Joins one end of a toothed belt to a carriage plate and lets a fitter tension it from the carriage's side. Depths count from the plate's back face, sideways sizes from the belt's centre line.
- Belt: 15 mm wide, 1.75 mm thick without its teeth. Its flat back runs 1.6 mm deep.
- A separate clamp, 25 mm long, presses on the teeth with two M4 screws 26 mm apart.
- Plate: a slot 36.6 mm wide, undercut to 41.6 mm between depths of 2.1 and 7.1 mm, over a pocket 17 mm deep.
- A fixed bar closes the pocket's inner end, 17 mm from the clamp's middle. It has an M5 thread on the centre line, 12 mm deep.
- Take-up: at least 4 mm. The setting must lock.
- Pull: up to 385 N.
- 600 a year.

The piece is a slide with a lug, milled from 6061. Wings 41 mm wide and 4.8 mm thick run in the undercut with 0.2 mm of play in height, so the belt's pull can't tip the anchor out of the plate.

The belt's back lies in a groove 16 mm wide and 1.6 mm deep. The belt stands 0.15 mm proud of it, and the clamp squeezes that much. Two M4 threads pass through the 7 mm body.

Under the inner end hangs a lug, 8 mm thick and 23 mm wide, which stops 0.5 mm above the pocket's floor. An M5 screw passes through it into the bar and draws the anchor inward. The gap to the bar is 4.5 mm, which is the take-up. Beside that hole is an M4 thread for a set screw that pushes against the bar and locks the setting.

At the lug's root, 385 N on a 5 mm lever gives 1,925 / 245 = 8 MPa.

The model, in CadQuery:

```python
"""Belt anchor. The belt's back lies in its groove; its wings run in the plate, and the tension screw draws the lug at its inner end."""

import cadquery as cq

SIDES = (1, -1)
CLEARANCE = {3: 3.4, 4: 4.5, 5: 5.5, 6: 6.6}  # ISO 273 medium

CLAMP_LENGTH = 25
CLAMP_W = 36
CLAMP_SCREW_Z = 13
BELT_GROOVE_W, BELT_GROOVE_DEPTH = 16, 1.6
ANCHOR_T, WING_W, WING_T, LUG, LUG_R = 7, 41, 4.8, (8, 23, 9.5), 1
TENSION_Y = -12
LOCK_Z = 7.5
LUG_X = (LUG[0] - CLAMP_LENGTH) / 2
ANCHOR_THREAD_D = 4
ANCHOR_TENSION_HOLE_D = CLEARANCE[5]
ANCHOR_LOCK_THREAD_D = 4


def mirrored(half):
    """The corners of an outline that is symmetric about its second axis."""
    return half + [(-u, v) for u, v in reversed(half)]


shoulder = WING_T - ANCHOR_T
half = [(BELT_GROOVE_W / 2, -BELT_GROOVE_DEPTH), (BELT_GROOVE_W / 2, 0), (CLAMP_W / 2, 0), (CLAMP_W / 2, shoulder), (WING_W / 2, shoulder), (WING_W / 2, -ANCHOR_T)]

lug = (
    cq.Workplane("XZ", origin=(LUG_X, -ANCHOR_T, 0))
    .rect(*LUG[:2])
    .extrude(LUG[2])
    .edges("|Y")
    .fillet(LUG_R)
)
lug_face = cq.Workplane("YZ", origin=(-CLAMP_LENGTH / 2, 0, 0))

anchor = (
    cq.Workplane("YZ")
    .polyline([(y, z) for z, y in mirrored(half)])
    .close()
    .extrude(CLAMP_LENGTH / 2, both=True)
    .union(lug)
    .copyWorkplane(cq.Workplane("XZ"))
    .pushPoints([(0, t * CLAMP_SCREW_Z) for t in SIDES])
    .circle(ANCHOR_THREAD_D / 2)
    .cutBlind(ANCHOR_T)
    .copyWorkplane(lug_face)
    .moveTo(TENSION_Y, 0)
    .circle(ANCHOR_TENSION_HOLE_D / 2)
    .cutBlind(LUG[0])
    .copyWorkplane(lug_face)
    .moveTo(TENSION_Y, LOCK_Z)
    .circle(ANCHOR_LOCK_THREAD_D / 2)
    .cutBlind(LUG[0])
)

result = anchor
```
